Each driven wheel of an indoor robot moves up and down on its own springs. This part joins the wheel's fixed axle to the guides. 200 a year.

Datum: axle centre, on the guides' line.
- Axle: 16 mm round, flats 14 mm apart lying level, flatted end 30 mm long. A 6 mm steel plate presses on the upper flat; it has two 6.6 mm holes, 15 mm before and behind the axle.
- Guides: two upright shafts, 40 mm before and behind. Their ball bushings, 21 mm outside and 57 mm long, start 38 mm below the axle.
- Springs: one round each bushing, 28 mm outside and 23 inside, 66 N, pressing down on a seat 5 mm above the axle.
- Tyre: 169 N upward, 46 mm outboard; drive torque up to 12 N m.
- Room: 120 mm fore and aft, 16 mm outboard, 40 mm below the axle.

The part must hold two bushings parallel and keep an axle from turning. I mill it from a 28 × 110 × 36 mm block of 6061-T6. Slot, bushing seats and threads are all cut from the top in one clamping, so they stay true to each other.

The 28 mm width gives the springs their full seat and leaves 3.5 mm of wall beside the 21 mm bores. The bushings are bonded in, so no press fit squeezes their balls.

The axle lies in a slot 16.2 mm wide and 12 mm deep. Its upper flat stands 2 mm proud, so the plate presses on the axle and never on the block. The flats are only 7.7 mm wide, so 12 N m asks for 12 / 0.0077 = 1.6 kN of clamping. Two M6 screws give that, in threads 16 mm deep. Small countersinks lead the bushings in.

The part in FreeCAD (millimetres):

```python
"""Axle carrier. The origin is the middle of its top face, 5 mm above the axle's centre; x runs along the axle."""

import FreeCAD as App
import Part
from FreeCAD import Vector

PITCH = {2: 0.4, 3: 0.5, 4: 0.7, 5: 0.8, 6: 1, 8: 1.25, 10: 1.5, 12: 1}  # ISO coarse, but fine for M12
LEAD_IN = 0.5
WHEEL_D = 170
AXLE_D = 16
AXLE_FLATS = 14
AXLE_Z = WHEEL_D / 2
GUIDE_PITCH = 80
BUSH_D = 21
CARRIER = (28, 110, 36)
CARRIER_TOP = AXLE_Z + AXLE_FLATS / 2 - 2
AXLE_SLOT, AXLE_SCREWS, AXLE_THREAD = (AXLE_D + 0.2, CARRIER_TOP - AXLE_Z + AXLE_FLATS / 2), [(0, -15), (0, 15)], (6, 16)


def box_down(x, y, z):
    """A box centred on the z axis, from z = 0 down."""
    return Part.makeBox(x, y, z, Vector(-x / 2, -y / 2, -z))


def tapped_hole(d, depth):
    """A blind thread from z = 0 down, with the drill's run-out under it."""
    core, floor = (d - PITCH[d]) / 2, depth + 2 * PITCH[d]
    thread = Part.makeCylinder(d / 2, depth, Vector(0, 0, -depth))
    run_out = Part.makeCylinder(core, floor - depth, Vector(0, 0, -floor))
    tip = Part.makeCone(0, core, 0.6 * core, Vector(0, 0, -floor - 0.6 * core))
    return thread.multiFuse([run_out, tip]).removeSplitter()


hole = tapped_hole(*AXLE_THREAD)
carrier = box_down(*CARRIER)
for y in (GUIDE_PITCH / 2, -GUIDE_PITCH / 2):
    carrier = carrier.cut(Part.makeCylinder(BUSH_D / 2, CARRIER[2] + 2, Vector(0, y, -CARRIER[2] - 1)))
    carrier = carrier.cut(Part.makeCone(BUSH_D / 2, BUSH_D / 2 + LEAD_IN, LEAD_IN, Vector(0, y, -LEAD_IN)))
carrier = carrier.cut(box_down(CARRIER[0], *AXLE_SLOT))
for x, y in AXLE_SCREWS:
    carrier = carrier.cut(hole.translated(Vector(x, y, 0)))

result = carrier.removeSplitter()
Part.show(result)
```
